The upper run of a rubber track is carried by one pair of rollers above a 60 mm wide steel beam. Their axle sits in a sleeve of 38 mm diameter, 48.5 mm above the beam's flat top, and a pair of these supports holds the sleeve between the rollers. The track's guide horns hang down over the supports, to 35.5 mm above the axle's centre. The pair takes about 350 N downward when the track bounces, and pushes along the track when mud jams a roller. With two pairs a vehicle, 480 are needed each year.

The load is small, so weld length and room for the horns shape this piece. It is cut by laser from 8 mm S235 and stands upright along the beam.

The head is a 28 mm radius about the axle. That leaves almost 9 mm of metal round the 38.3 mm hole, and 7.5 mm to the tips of the horns. A larger head would soon touch them.

The foot is 100 mm long, about twice the axle's height, so a push along the track doesn't peel the weld. Its ends rise square for 8 mm, which gives the weld a blunt edge instead of a thin point. From there straight flanks run tangent into the head. The outline is symmetrical, so the piece fits either way round.

CAD program (build123d, mm):

```python
"""Carrier cheek."""

from math import acos, asin, atan2, cos, hypot, pi, sin, tan
from build123d import *

PITCH = 72
TRACK_IN = 10
SINK = 0.5
SPROCKET_Y, SPROCKET_Z, TEETH = 745, 202, 12
SPROCKET_R = TEETH * PITCH / (2 * pi)
IDLER_Y, IDLER_Z, IDLER_D = -750, 140, 180
WHEEL_D = 120
TOP_SLOPE = atan2(SPROCKET_Z - IDLER_Z, SPROCKET_Y - IDLER_Y) + asin((SPROCKET_R - TRACK_IN - IDLER_D / 2) / hypot(SPROCKET_Z - IDLER_Z, SPROCKET_Y - IDLER_Y))
CARRIER_Y = 30
CARRIER_Z = IDLER_Z + (CARRIER_Y - IDLER_Y) * tan(TOP_SLOPE) + ((IDLER_D - WHEEL_D) / 2 + SINK) / cos(TOP_SLOPE)
BEAM = (60, 60, 4)
BEAM_Z = 144
BEAM_TOP = BEAM_Z + BEAM[1] / 2
CHEEK_T = 8
CHEEK_FOOT = 100
CHEEK_R = 28
SLEEVE_HOLE = 38.3

with BuildPart() as cheek:
    with BuildSketch():
        foot, half = BEAM_TOP - CARRIER_Z, CHEEK_FOOT / 2
        lean = atan2(foot + 8, half) + acos(CHEEK_R / hypot(half, foot + 8))
        x, y = CHEEK_R * cos(lean), CHEEK_R * sin(lean)
        Polygon((-half, foot), (half, foot), (half, foot + 8), (x, y), (-x, y), (-half, foot + 8), align=None)
        Circle(CHEEK_R)
        Circle(SLEEVE_HOLE / 2, mode=Mode.SUBTRACT)
    extrude(amount=CHEEK_T)

result = cheek.part
```
